- Joins two finished LC plugs, axes 6.25 apart, and releases both latches with one finger at under 30 N.
- Datum: the plugs' front faces and the plane of their axes.
- Each plug has a waist 4.47 wide and 3.8 high, R0.4, from 14.3 to 20.3. A groove in each side runs from 18.8 to 19.4, 0.4 deep.
- Boots, Ø5.7, start at 20.3.
- Latch tabs are 2.2 wide, with tops 7.0 above the axes at 13.0 to 13.5. They must go down about 3 mm.
- The pair is pulled from its port by this piece.
- A technician must be able to take the plugs out and swap them, without tools.
- The next pair sits 14.25 away.
- 1,000 releases, damp air at times, UL 94 V-0. 100,000 a year.

Clip and lever are one PA6 V0 moulding, since the lever works by bending. The mould opens along the plugs' axes, with no slides.

A middle web, 1.78 thick, sets the pitch. Each plug rolls in under an outer lip that reaches down to mid-height, then snaps over a 0.6 barb at the web's foot. It comes out the same way, so the two can be swapped. The lips press the plugs 0.04 against the web. Keys 0.35 deep in the side grooves carry the pull. With walls of about 1 the clip is 12.7 wide and leaves 1.5 to the next pair.

The lever rises from the rear edge and curves forward over the tabs. Its tip is 9.0 wide, to cover both tabs, which span 8.45. Behind the tip it narrows to a leaf 4.6 wide and about 0.5 thick, so the bend spreads along the whole arc. I expect about 3 % strain there; that and the finger force are to be tested.

CAD program (CadQuery, mm):

```python
"""Duplex clip."""

import math

import cadquery as cq

FRAME = 4.47
FRAME_R = 0.4
LC_PITCH = 6.25
HALF = FRAME / 2
WAIST_H, WAIST_Z, BODY_END = 3.8, 14.3, 20.3
KEYWAY_Z, KEYWAY_W, KEYWAY_DEPTH = 18.8, 0.6, 0.4
DRAFT = 0.5
CLIP_WALL, LIP_Y, FOOT_Y, HEEL = 1.0, 0.0, -3.3, 0.4
CLIP_BARB, CLIP_RAMP, CLIP_GRIP, KEY_PLAY = 0.6, 0.6, 0.04, 0.05  # the lips press the plugs against the web
CLIP_X, CLIP_Y = LC_PITCH / 2 + HALF + CLIP_WALL, WAIST_H / 2 + CLIP_WALL
CLIP_Z, CLIP_PARTING = WAIST_Z + KEY_PLAY, KEYWAY_Z + KEYWAY_W - KEY_PLAY
LEVER_W = 9.0
CHEEK_W = 1.2
LEAF_W, LEAF_Z = 4.6, 16.2  # behind here the leaf is slit free of the cheeks and bends along its whole arc
LEVER_BACK = [(BODY_END, CLIP_Y), (19.7, 5.0), (18.4, 6.5), (16.3, 7.4), (13.4, 7.9)]
LEVER_TIP = [(12.9, 7.7), (12.9, 7.25), (13.7, 7.1)]
LEVER_UNDER = [LEVER_TIP[-1], (16.15, 6.9), (18.15, 6.12), (19.3, 4.8), (19.82, CLIP_Y)]  # hollow between the cheeks
CHEEK = [LEVER_TIP[-1], (14.4, 6.25), (15.8, 5.4), (17.6, 5.15), (19.5, 5.05)]


def lever_leaf(width):
    """Open side outline of the lever, on the +x side of a leaf of this width."""
    return (
        cq.Workplane("ZY", origin=(width / 2, 0, 0))
        .spline(LEVER_BACK)
        .polyline(LEVER_TIP, includeCurrent=True)
        .spline(LEVER_UNDER)
    )


def symmetric(half):
    """Closed outline at the parting plane from its +x half."""
    points = half + [(-x, y) for x, y in reversed(half)]
    return cq.Workplane("XY", origin=(0, 0, CLIP_PARTING)).polyline(points).close()


web, lip, h, key = LC_PITCH / 2 - HALF, LC_PITCH / 2 + HALF - CLIP_GRIP, WAIST_H / 2, KEYWAY_DEPTH - KEY_PLAY

# foot, web, roof and lip
section = cq.Face.makeFromWires(
    symmetric([
        (web, FOOT_Y), (web + CLIP_BARB, -h - CLIP_RAMP), (web + CLIP_BARB, -h), (web, -h), (web, h), (lip, h),
        (lip, LIP_Y + CLIP_RAMP), (lip + CLIP_RAMP, LIP_Y), (CLIP_X, LIP_Y), (CLIP_X, CLIP_Y),
    ]).val()
)
section = section.fillet2D(FRAME_R, [v for v in section.Vertices() if v.Center().y > LIP_Y + 2 * CLIP_RAMP])
piece = cq.Workplane("XY").add(section).extrude(BODY_END - CLIP_PARTING)

depth = CLIP_PARTING - CLIP_Z
rim = section.outerWire()
end = rim.offset2D(-depth * math.tan(math.radians(DRAFT)), "intersection")[0].moved(cq.Location((0, 0, -depth)))
piece = piece.union(cq.Workplane(obj=cq.Solid.makeLoft([rim, end])))

# keys that take the pull to the plugs
keys = symmetric([
    (web + key, -h - 0.2), (web + key, h), (lip - key, h), (lip - key, LIP_Y + 2 * CLIP_RAMP),
    (lip + 0.2, LIP_Y + CLIP_RAMP), (lip + 0.2, h + 0.2),
]).extrude(2 * KEY_PLAY - KEYWAY_W)
piece = piece.union(keys)

# heel for the finger
heel = cq.Workplane("XY", origin=(0, FOOT_Y - HEEL, CLIP_PARTING)).box(
    2 * web, HEEL, BODY_END - CLIP_PARTING, centered=(True, False, False)
)
piece = piece.union(heel)

# thumb lever
root_z, root_y = LEVER_BACK[0]
bend_z, bend_y = LEVER_UNDER[-1]
leaf = (
    lever_leaf(LEAF_W)
    .lineTo(root_z - 2, root_y)
    .lineTo(root_z - 2, root_y - CLIP_WALL / 2)
    .lineTo(root_z, root_y - CLIP_WALL / 2)
    .close()
    .extrude(LEAF_W)
    .edges(cq.selectors.NearestToPointSelector((0, bend_y, bend_z)))
    .fillet(0.4)
)
piece = piece.union(leaf)

lever = lever_leaf(LEVER_W).close().extrude(LEVER_W)
front = cq.Workplane("XY", origin=(0, 0, LEAF_Z - 10)).box(LEVER_W + 2, 20, 10, centered=(True, True, False))
piece = piece.union(lever.intersect(front))

# cheeks that cam the latches down
side = cq.Workplane("XY", origin=(LEVER_W / 2 - CHEEK_W, CHEEK[-1][1], 10)).box(CHEEK_W, 5, 12, centered=False)
cheek = lever.intersect(side).union(
    cq.Workplane("ZY", origin=(LEVER_W / 2, 0, 0))
    .spline(CHEEK)
    .polyline([(18.2, 6.3), (16.2, 7.1), (13.7, 7.4)], includeCurrent=True)
    .close()
    .extrude(CHEEK_W)
)
piece = piece.union(cheek).union(cheek.translate((CHEEK_W - LEVER_W, 0, 0)))

result = piece
```
